Design a folding propeller blade for a roof-repair drone. Two blades make a propeller of 533 mm diameter and 254 mm pitch, which turns clockwise seen from above.

Datum: the blade's pivot bolt, 22 mm from the rotor's axis.
- Bolt shoulder: 5 mm across.
- The root turns between hub and clamp plate, which stand 5.5 mm apart. A 1 mm nylon washer and a wave washer, 0.5 mm when fitted, share that gap.
- The hub's flat face stands 10.15 mm inboard of the bolt. The blade must fold 90° either way past it.
- Speed up to 5,000 rpm. Lift up to 23.5 N a blade, half of that in hover.
- Blades must match each other in mass and pitch.
- Outdoors, rain, -20 to 50 °C.
- 200 a year.

Matching blades matter more here than a cheap start, so I accept a mould for 200 a year. PA6 with 30% glass gives the stiffness.

The root is a flat eye, 20 mm wide and 4 mm thick, with a 5.2 mm hole. The twist builds up to full pitch 70 mm out, where the chord is 41.5 mm, and the tip thins to 1.4 mm. Each section is sheared to its pitch rather than rotated, so the blade leaves a plain two-part mould. A flat on the eye keeps the gate's mark off the hub.

At 5,000 rpm about 25 g at 0.12 m pulls with 820 N. Beside the hole, 14.8 × 4 mm carries that at 14 MPa. Lift alone, taken at three quarters of the radius, would bend the 20 × 4 mm root to about 76 MPa at the washers' edge. The pull straightens the blade and relieves much of this, but a spin and fatigue test has to prove it.

The part in CadQuery (millimetres):

```python
"""Clockwise blade."""

import math
import cadquery as cq

BLADE_PIVOT = 22
PROP_D = 533
PROP_PITCH = 254
BLADE_T = 4
BLADE_EYE = 20
BLADE = [(14, 10, -10, 4, 0), (22, 10.5, -10.5, 4, 0.12), (34, 13, -14, 4, 0.5), (50, 17, -19, 4, 0.87), (70, 20, -21.5, 4, 1), (95, 20, -21.5, 3.7, 1),
         (125, 18.5, -19.5, 3.3, 1), (155, 16, -17, 2.9, 1), (185, 13, -14, 2.4, 1), (210, 9.5, -12, 2, 1), (230, 4.5, -10.5, 1.7, 1), (PROP_D / 2 - BLADE_PIVOT, -2.5, -10, 1.4, 1)]
BLADE_LAND, GATE_X = 0.8, -9.3


def blade_slope(row):
    return row[4] * PROP_PITCH / (2 * math.pi * (row[0] + BLADE_PIVOT))


def blade_section(row):
    """An aerofoil that is sheared to its pitch, so that it leaves the mould; at the root it is the eye's flat bar."""
    x, lead, trail, thick, share = row
    slope, foil = blade_slope(row), min(1, 1.6 * share)
    land = thick + (BLADE_LAND - thick) * foil
    stations = [(0, 0), (0.06, 0.45), (0.16, 0.83), (0.32, 1), (0.55, 0.84), (0.8, 0.43), (1, 0)]
    faces = [[cq.Vector(x, (y := lead + (trail - lead) * t), slope * y + side * (land / 2 + (thick - land) * h * part)) for t, h in stations] for side, part in ((1, 0.8), (-1, 0.2))]
    along = [t for t, _ in stations]
    return cq.Wire.assembleEdges([
        cq.Edge.makeSpline(faces[0], parameters=along),
        cq.Edge.makeLine(faces[0][-1], faces[1][-1]),
        cq.Edge.makeSpline(faces[1][::-1], parameters=[1 - t for t in along[::-1]]),
        cq.Edge.makeLine(faces[1][0], faces[0][0]),
    ])


def make_anticlockwise_blade():
    root = cq.Workplane("XY").box(BLADE[0][0], BLADE_EYE, BLADE_T, centered=(False, True, True))
    eye = cq.Workplane("XY").cylinder(BLADE_T, BLADE_EYE / 2)
    bore = cq.Workplane("XY").cylinder(BLADE_T, 5.2 / 2)
    gate = (
        cq.Workplane("XY", origin=(-BLADE_EYE, 0, 0))
        .box(GATE_X + BLADE_EYE, BLADE_EYE, BLADE_T, centered=(False, True, True))
    )
    return (
        cq.Workplane(obj=cq.Solid.makeLoft([blade_section(row) for row in BLADE]))
        .union(root)
        .union(eye)
        .cut(bore)
        .cut(gate)       # keeps the gate's mark off the hub
    )


result = make_anticlockwise_blade().mirror("XZ")
```
